A spring-thrown switch needs a lever that loads its springs and locks the unit to its busway. Datum: lever pivot, a 6 mm stud; x right, y away from the busway, switch on.

- A 5 mm pin, 58 mm from the pivot, carries two springs of up to 95 N each, stuck contacts included. A slide moves it from 127.6° (on) to 90.6° (off) from +x, with up to 117 N.
- In the same plane a rocker turns about (-13.5, 36): a 26 mm arm with 12 mm round ends, pointing down when on. The springs' other ends hook on a pin at its free end. The lever must clear its pivot end, yet push the arm to the right if the contacts stick.
- A stud head, 9 mm across, moves in front of the lever from (-18, -16) when on to (-18.5, 0) when off. It needs backing throughout.
- The box's back is 61 mm below the pivot, with a slot 4 mm wide from x = -57.5 to 7.5. When on, the lever must hook under the busway plate beyond the slot's right end, 66 mm down.
- 3,000 a year.

Four jobs in one plane call for one flat plate, laser cut from 2 mm sheet. The spring pin is welded in before zinc plating.

A straight lever would run into the rocker's pivot, so the upper half bows round it. The bow's inner edge is 20 mm off the line between the holes and clears the rocker's eye by 0.9 mm when off. Its strip is 12 mm wide. With stuck contacts the nose stops the lever at about 98°; the springs pull 190 N some 22 mm off the strip's middle, and the slide's 117 N acts about 35 mm away: together about 8,300 Nmm. Over 48 mm³ that is about 170 MPa: too close to yield for mild steel, fair for S355.

A round nose inside the bow meets the rocker's arm at every switching off, at about 108°, some 4° before the springs alone would throw it. If the contacts stick, the nose forces the arm on to the right. A triangular web beside the pivot stays behind the stud head in both positions.

The tail, 10 mm wide, passes through the back. Its toe reaches 17 mm to the right, 9.5 mm past the slot's end; when off it swings back inside the slot.

The part in OpenSCAD (millimetres):

```openscad
// Toggle lever, drawn with its pivot at the origin and the spring pin on +x; switched on, it stands turned by LEVER_ON, 127.6° anticlockwise.
// LEVER_AT and FORK_X, the spring pin's x at mid stroke, are counted from the rocker's pivot.
// Bowed round the rocker, it pivots beyond the free end of the rocker's arm, so the springs pull it toward off only once the contacts have parted.
// Its nose forces stuck contacts. Switched on, its toe hooks under the busway plate, or lands on it before the unit's plug-in contacts touch the live bars.
// The web between bow and tail lies behind the stud head, and so keeps the crank that carries this stud from sliding off the switch's shaft.

$fn = 96;

PLATE = 2;
SWING = 45;
DRIVE_R = 42;
STUD_D = 6;
PLAY = 0.2;
PIN_HOLE = 5.2;
EYE_D = 12;
LEVER_AT = [13.5, -36];
LEVER_L = 58;
FORK_X = -4.5;
KICKER = [24.3, 15.8];
STROKE = 2 * DRIVE_R * tan(SWING / 2);
LEVER_ON = acos((FORK_X - STROKE / 2 - LEVER_AT[0]) / LEVER_L);

// Arc of radius r that rounds the corner b between a and c
function fillet(a, b, c, r, steps = 24) =
    let (
        u = (a - b) / norm(a - b),
        v = (c - b) / norm(c - b),
        half = acos(u * v) / 2,
        centre = b + (u + v) / norm(u + v) * r / sin(half),
        start = b + u * r / tan(half) - centre,
        from = atan2(start[1], start[0]),
        turn = sign(u[1] * v[0] - u[0] * v[1]) * (180 - 2 * half)
    )
    [for (i = [0 : steps]) centre + r * [cos(from + turn * i / steps), sin(from + turn * i / steps)]];

module holes(places, d) {
    for (place = places)
        translate(place) circle(d = d);
}

module bow() {
    pts = [[2, 0], [9, 20], [45, 20], [LEVER_L - 5, -2], [LEVER_L + 5, 3], [53, 32], [10, 32], [-6, 16], [-6, 0]];
    n = len(pts);
    polygon([
        for (i = [0 : n - 1])
            each pts[i][1] > 10
                ? fillet(pts[(i + n - 1) % n], pts[i], pts[(i + 1) % n], 4)
                : [pts[i]]
    ]);
}

module kicker() {
    hull()
        for (y = [0, 8])
            translate([KICKER[0], KICKER[1] + y]) circle(d = 6);
}

module tail() {
    rotate(-LEVER_ON)
        polygon([[-5, 0], [-29, -11], [-5, -28], [-5, -79], [-2, -82], [17, -82], [17, -68], [13, -66], [5, -66], [5, 0]]);
}

linear_extrude(PLATE)
    difference() {
        union() {
            bow();
            for (x = [0, LEVER_L])
                translate([x, 0]) circle(d = EYE_D);
            kicker();
            tail();
        }
        holes([[0, 0]], STUD_D + PLAY);
        holes([[LEVER_L, 0]], PIN_HOLE);
    }
```
